- Joins a bonded polyurethane tread to a wheel gearbox in a 3-tonne mobile robot.
- Datum: the wheel's middle plane; "out" is away from the motor.
- Tread: 250 mm outside, 200 mm inside, 90 mm wide, centred on the datum.
- Gearbox output: a flat face 33 mm out, with a pilot of 50 mm diameter, 10 mm long, and five M10 threads, 12.5 mm deep, on an 80 mm circle.
- Gearbox case, inside the wheel: 128 mm in diameter. A fixed flange of 160 mm diameter begins 34 mm in.
- Load: about 10 kN on the wheel; torque up to 420 N m; 77 rpm.
- The wheel must come off without opening the gearbox.
- Dry floors, 15 to 40 °C. 120 a year.

The gearbox fills the wheel, so the rim is a cup that slips over it: a web at the outer end and an open barrel toward the motor.

The fixed flange sets the bore. At 176 mm it clears the 160 mm flange by 8 mm all round and leaves a 12 mm wall under the 200 mm tread seat. The web is also 12 mm thick, from the output's face to the tread's outer edge.

It is turned from a sawn slug of S355. Pilot and tread seat are cut in one chucking, because any offset between them would make the wheel run out. Five 11 mm holes are then drilled.

The screws drive by friction. With 25 kN of preload each, 5 x 25 kN x 0.15 x 40 mm = 750 N m, against 420 N m. They go in from outside, so the wheel comes off and the gearbox stays closed.

The part in CadQuery (millimetres):

```python
"""Wheel rim. z = 0 is the web's outer face, 45 mm out from the wheel's middle plane; +z points in, toward the motor."""

import cadquery as cq

WHEEL_WIDTH = 90
RIM_D = 200
RIM_BORE = 176
RIM_WEB = 12
WHEEL_PILOT = 50
WHEEL_PCD = 80
CLEAR = {3: 3.4, 4: 4.5, 5: 5.5, 6: 6.6, 8: 9, 10: 11, 12: 13.5, 16: 17.5}

WHEEL_SCREWS = cq.Workplane("XY").polarArray(WHEEL_PCD / 2, 90, 360, 5)

r, bore, pilot = RIM_D / 2, RIM_BORE / 2, WHEEL_PILOT / 2
part = (
    cq.Workplane("XZ")
    .polyline([
        (pilot, 0),
        (r - 1, 0),
        (r, 1),
        (r, WHEEL_WIDTH - 1),
        (r - 1, WHEEL_WIDTH),
        (bore, WHEEL_WIDTH),
        (bore, RIM_WEB),
        (pilot + 1, RIM_WEB),
        (pilot, RIM_WEB - 1),
    ])
    .close()
    .revolve(360, (0, 0, 0), (0, 1, 0))
    .cut(WHEEL_SCREWS.circle(CLEAR[10] / 2).extrude(RIM_WEB))
)

result = part
```
